The neck of our animatronic dinosaur nods on a crosswise shaft in two pillow blocks. Your part carries both blocks on the front of the body frame.

Take the middle of the shaft as datum, with X ahead, Y left and Z up. The blocks stand at Y ±100 with their feet upright, facing back, at X -42.9. Each foot is 165 mm high and 48 wide, with M14 bolts at Z ±60.5. Behind are two 50 mm square steel tubes at Y ±100, Z 108, cut to suit.

Between the blocks, an 8 mm lever at Y -34 to -42 hangs from the shaft and swings ±13° through your plane below the shaft. Three 7 mm cables pass at Z 38, Y 24 to 44.

Each block pushes or pulls along X with up to 3.1 kN. Outdoors, under foam; 20 a year.

Both blocks must stay in line, so I make one plate, not two brackets. It is laser-cut from S355, welded to the tube ends and painted with the frame.

The outline is 260 mm wide and runs from Z -85 to 138. The top stands 5 mm above the tubes for the weld. A slot 140 mm wide, open at the bottom and reaching up to Z 60, lets the lever swing and the cables through. Its corners have a 15 mm radius. What remains is a 60 mm leg behind each block.

The legs hang from the tubes and bend. One weak section is just below the middle of the upper bolt, where the 15.5 mm hole leaves about 52 mm. Half the load, on the lower bolt, bends it with 1.55 kN x 117 mm, or 181 N m. In 15 mm plate that gives 93 MPa, without counting on the block's foot. The bending is greatest at the lower edge of the tubes, Z 83, where the whole load gives 3.1 kN x 83 mm, or 257 N m. Counting only the leg's 60 mm of width, that is 114 MPa. In 8 mm it would be about 402 MPa, past the steel's yield of 355 MPa, and this joint nods all day.

The part in CadQuery (millimetres):

```python
"""Neck bulkhead. x is the brief's Y and y its Z; z is its X, counted from the plate's back face at X -57.9."""

import math
import cadquery as cq

THICK = 15
CLEAR = {3: 3.4, 4: 4.5, 5: 5.3, 6: 6.6, 8: 9, 10: 11, 12: 13.5, 14: 15.5, 16: 18}  # clearance holes, ISO 273, but for M16 wider than its 17.5
CHORD = (50, 50, 3)
LOWER_Z = 1560
NECK_SPAN = 100
NECK_Z = 1452  # mid-height of the trunk at the neck
PITCH, BOLT = 121, 14  # pillow block UCP206, ISO 3228
HALF = CHORD[0] / 2


def rounded_outline(corners):
    """A closed outline round corners (x, y, radius), listed anticlockwise; a negative radius is an inside corner."""
    lines = []
    for (x0, y0, r0), (x1, y1, r1) in zip(corners, [*corners[1:], corners[0]]):
        out = math.atan2(y1 - y0, x1 - x0) - math.acos((r0 - r1) / math.hypot(x1 - x0, y1 - y0))
        lines.append(((x0 + r0 * math.cos(out), y0 + r0 * math.sin(out)), (x1 + r1 * math.cos(out), y1 + r1 * math.sin(out))))
    outline = cq.Workplane("XY").moveTo(*lines[0][0])
    for (_, end), (next_start, _) in zip(lines, [*lines[1:], lines[0]]):
        outline = outline.lineTo(*end).tangentArcPoint(next_start, relative=False)
    return outline.close()


out, top, gap = NECK_SPAN + 25, LOWER_Z + HALF - NECK_Z, NECK_SPAN - 25
corners = [(-out, -80, 5), (-gap, -80, 5), (20 - gap, 45, -15), (gap - 20, 45, -15), (gap, -80, 5), (out, -80, 5), (out, top, 5), (-out, top, 5)]

result = (
    rounded_outline(corners)
    .extrude(THICK)
    .faces(">Z")
    .workplane(origin=(0, 0, THICK))
    .rarray(2 * NECK_SPAN, PITCH, 2, 2)
    .hole(CLEAR[BOLT])
)
```
